- The seat of a small manned aircraft is bolted down at four points, and stands clear of the tubes below it. This part fills the gap at each bolt.
- Below: the flat top of a tube 20 mm wide, with a 2 mm wall. Round the bolt a bush, 10 mm across with a 7 mm bore, is welded in flush with the top, and keeps the clamp from crushing the tube.
- Above: the underside of a seat pan of 2.5 mm aluminium sheet, parallel to the tube and 12 mm over it.
- Through both: one M6 bolt, on the tube's centre line.
- Load: a 75 kg pilot at 3 g, 2,207 N shared by four points, so 552 N each, besides the bolt's own clamp.
- Damp air, aluminium on both sides. Eight a year.

A plain ring does this job. It is 12 mm high to fill the gap and 20 mm across, the full width of the tube, which gives the thin pan the widest seat that does not overhang. The bore is 6.6 mm, the normal clearance for M6.

The ring bears on 280 mm², so 552 N presses the sheet with only 2 MPa. The bolt can be tightened hard without bending the pan, because the ring is solid right up to the bolt.

I choose 6061-T6, so that damp finds no other metal than the bolt between pan and tube. The outside is 20 mm bar as supplied. The lathe only faces, drills and parts off, and needs no special tool.

CAD program (build123d, mm):

```python
"""Seat spacer."""

from build123d import *

CLEAR = {3: 3.4, 4: 4.5, 5: 5.5, 6: 6.6, 8: 9}
SPACER_D = 20
SPACER_H = 12


def outline(points, radii=0):
    """A polygon with rounded corners: one radius for all, or one for each."""
    points = [Vector(p) for p in points]
    radii = radii if isinstance(radii, list) else [radii] * len(points)
    turning = sum(a.cross(b).Z for a, b in zip(points, points[1:] + points[:1]))
    with BuildSketch() as shape:
        Polygon(*(points if turning > 0 else points[::-1]), align=None)
        for point, radius in zip(points, radii):
            if radius:
                fillet(shape.vertices().sort_by_distance(point)[0], radius)
    return shape.sketch


def turned(profile):
    """A solid of revolution from (radius, z) points."""
    with BuildPart() as part:
        revolve(Plane.XZ * outline(profile), Axis.Z)
    return part.part


bore = CLEAR[6]
outside = SPACER_D
z0 = 0
z1 = SPACER_H

result = turned([(bore / 2, z0), (outside / 2, z0), (outside / 2, z1), (bore / 2, z1)])
```
